Workers guide a hanging paving clamp by a tubular frame on each side. Its two posts only plug onto the clamp with some play, so the frame tends to lean when pulled along its length. This part braces it.

- Frame: two upright 34 mm tubes with centres 374 mm apart, under a level 34 mm tube. The level tube's axis lies 258 mm above the clamp.
- The welds where posts and level tube meet must stay free all round.
- Load: 400 N along the level tube.
- Little added mass; no sharp corners near hands.
- Outdoors, painted with the frame. 300 a year.

Without bracing, each post would take 200 N × 258 mm = 52 Nm at its upper weld, only 34 MPa in a tube with 2 mm walls. The frame is strong enough, and the panel is there for stiffness. Thin sheet in shear does that best: 1.9 mm mild steel, laser-cut flat and welded in.

The panel doesn't cure the lean, though. Even without it, the tubes' bending lets the level tube sway by only 0.4 mm at 400 N. The rest is play at the posts' feet, which the panel can't take up. The cure belongs to the posts, and is asked of their designer: an M8x16 screw in each, 25 mm above the clamp, in a nut welded over a 9 mm hole. It presses the post against its plug along the frame, and a thin nut locks it. Both screws sit on the same side of their posts, so that they shift the frame as a whole and don't force the posts apart. They are slackened before the frame is lifted off.

With the screws, the panel has only those 0.4 mm left to reduce, and it weighs 0.7 kg. It is better left out. As the brief asks for it, that is for the lead engineer to decide; the program builds it in case it stays.

It is 340 mm wide, the clear distance between the posts, and 160 mm high. The upper corners are cut back 45 mm across and 55 mm down, which leaves the tube joints open for welding.

Two notches in the top edge and one in each side, 46 mm long and 12 mm deep, leave short lands against the tubes. The welds are then short too, and heat warps the thin sheet less. The outline's corners have a 4 mm radius.

CAD program (build123d, mm):

```python
"""Handle panel. z = 0 is its top edge, at the level tube's underside, 241 mm above the clamp."""

import math
from build123d import *

T2 = 1.9
HANGER_X = 187
HANDLE = (34, 2)
PANEL_H, PANEL_CORNER, PANEL_NOTCH, PANEL_NOTCH_X, PANEL_NOTCH_Z = 160, (45, 55), (46, 12), 50, -105


def outline(points, r=0.0):
    """A face through corner points; a point's third number is its own corner radius."""
    corners, places = [], [Vector(*p[:2]) for p in points]
    for k, p in enumerate(places):
        radius = points[k][2] if len(points[k]) > 2 else r
        a, b = (places[k - 1] - p).normalized(), (places[(k + 1) % len(places)] - p).normalized()
        half = math.acos(a.dot(b)) / 2
        cut = radius / math.tan(half)
        corners.append((p + a * cut, p + (a + b).normalized() * (radius / math.sin(half) - radius), p + b * cut) if radius else (p, p, p))
    return closed(corners)


def closed(corners):
    edges = []
    for (start, middle, end), following in zip(corners, corners[1:] + corners[:1]):
        if (end - start).length > 1e-6:
            edges.append(Edge.make_three_point_arc(start, middle, end))
        if (following[0] - end).length > 1e-6:
            edges.append(Edge.make_line(end, following[0]))
    face = Face(Wire(edges))
    return face if face.normal_at().Z > 0 else -face


half, (across, down) = HANGER_X - HANDLE[0] / 2, PANEL_CORNER
with BuildPart() as part:
    with BuildSketch(Plane.XZ):
        add(outline([(-half, -PANEL_H), (half, -PANEL_H), (half, -down), (half - across, 0), (across - half, 0), (-half, -down)], 4))
        with Locations((-PANEL_NOTCH_X, 0), (PANEL_NOTCH_X, 0)):
            RectangleRounded(PANEL_NOTCH[0], 2 * PANEL_NOTCH[1], 6, mode=Mode.SUBTRACT)
        with Locations((-half, PANEL_NOTCH_Z), (half, PANEL_NOTCH_Z)):
            RectangleRounded(2 * PANEL_NOTCH[1], PANEL_NOTCH[0], 6, mode=Mode.SUBTRACT)
    extrude(amount=T2 / 2, both=True)

result = part.part
```
